Datum: centre of the tool face, x toward the flask, z away from the robot.
- Guards a laser distance sensor on a robot's hand against knocks and splashes.
- Sensor body: x 16 to 59, y ±19, z 14 to 53. Its lens stands out to x 62, over y ±6.5 and z 33.5 to 41.5, and must see out.
- M3 threads in the sensor: two on each side at x 20 and 30, z 42; two in front at y ±7.5, z 26, on feet that end at x 63.5.
- The bracket's plates lie at z 5, as far as x 23, and at z 53, as far as x 64. An amplifier ends at x 12.
- It must come off forward, with the sensor left in place.
- 300 a year.

The front and both flanks of the sensor lie open to knocks. A U of sheet metal covers the three and slides on from the front. Toward the robot, beyond the bracket's short plate, a plain U would leave about 40 × 38 mm open to splashes. So the front has a flap 35 mm wide, as wide as the front is flat between its bends, bent back toward the bracket with its outer face at z 6 and ending at x 18: a third bend, with a 1 mm relief slot up to z 10 at each end. The flap laps the short plate by 5 mm, 1 mm clear of it, and leaves 1.5 mm to each leg. I cut the hood by laser from 1.5 mm 304 stainless and bend it three times, the flap last; at this volume no tool is worth making.

The inside is 38 mm wide, to lie against the sensor's flanks. The front stands on the sensor's feet and clears the lens by 1.5 mm. It is 46 mm high, which leaves 1 mm to each plate of the bracket, and its legs end 2 mm short of the amplifier.

The window is 14 × 9 mm, half a millimetre larger than the lens all round. Six 3.4 mm holes take the M3 screws, two in the front and two in each leg. The bends have a 1.5 mm inside radius, equal to the sheet.

CAD program (FreeCAD, mm):

```python
"""Sensor hood."""

import FreeCAD as App
import Part
from FreeCAD import Vector

CLEAR = {2: 2.4, 2.5: 2.9, 3: 3.4, 4: 4.5, 5: 5.5, 6: 6.6, 8: 9, 10: 11}
X, Y, Z = Vector(1, 0, 0), Vector(0, 1, 0), Vector(0, 0, 1)


def block(x0, x1, y0, y1, z0, z1):
    return Part.makeBox(x1 - x0, y1 - y0, z1 - z0, Vector(x0, y0, z0))


def upright_bends(x0, x1, y, z0, z1, r):
    """A block with its two upright edges at x1 rounded."""
    box = block(x0, x1, -y, y, z0, z1)
    edges = [e for e in box.Edges if abs(e.CenterOfMass.x - x1) < 1e-3 and e.BoundBox.ZLength > 1]
    return box.makeFillet(r, edges)


def lower_bend(x0, x1, y, z0, z1, r):
    """A block with its lower edge at x1 rounded."""
    box = block(x0, x1, -y, y, z0, z1)
    edges = [e for e in box.Edges if abs(e.CenterOfMass.x - x1) < 1e-3 and abs(e.CenterOfMass.z - z0) < 1e-3]
    return box.makeFillet(r, edges)


def panel(x0, x1, y0, y1, z0, z1, r):
    """A block with its four edges along X rounded."""
    box = block(x0, x1, y0, y1, z0, z1)
    return box.makeFillet(r, [e for e in box.Edges if e.BoundBox.XLength > 1])


BRACKET_T = 5
BRACKET_H = 58
SENSOR_Y = 19
HOOD_T, HOOD_X, HOOD_Z, HOOD_SCREWS = 1.5, (14, 65), (BRACKET_T + 1, BRACKET_H - BRACKET_T - 1), [(20, 42), (30, 42)]
HOOD_WINDOW, HOOD_FRONT_SCREWS = (-7, 7, 33, 42, 1.5), [(7.5, 26), (-7.5, 26)]
FLAP_END, FLAP_Y = 18, SENSOR_Y - HOOD_T  # the flap is as wide as the front is flat between its bends
RELIEF_W, RELIEF_TOP = 1, 10  # slots at the ends of the flap's bend

t, y = HOOD_T, SENSOR_Y
hood = upright_bends(HOOD_X[0], HOOD_X[1], y + t, HOOD_Z[0], HOOD_Z[1], 2 * t)
hood = hood.cut(upright_bends(HOOD_X[0], HOOD_X[1] - t, y, HOOD_Z[0], HOOD_Z[1], t))

# The flap and its bend take the place of the front's lower edge, but for a relief slot at each end
front = (HOOD_X[1] - t - 1, HOOD_X[1] + 1)
hood = hood.cut(panel(*front, -FLAP_Y - RELIEF_W, FLAP_Y + RELIEF_W, 0, RELIEF_TOP, 0.5))
flap = lower_bend(FLAP_END, HOOD_X[1], FLAP_Y, HOOD_Z[0], RELIEF_TOP, 2 * t)
flap = flap.cut(lower_bend(FLAP_END, HOOD_X[1] - t, FLAP_Y, HOOD_Z[0] + t, RELIEF_TOP, t))
hood = hood.fuse(flap).removeSplitter()

# window
cuts = [panel(*front, *HOOD_WINDOW)]
# front screws
cuts += [Part.makeCylinder(CLEAR[3] / 2, front[1] - front[0], Vector(front[0], sy, sz), X) for sy, sz in HOOD_FRONT_SCREWS]
# screws, through both sides
cuts += [Part.makeCylinder(CLEAR[3] / 2, 2 * (y + t + 1), Vector(sx, -y - t - 1, sz), Y) for sx, sz in HOOD_SCREWS]
for tool in cuts:
    hood = hood.cut(tool)

result = hood
Part.show(result)
```
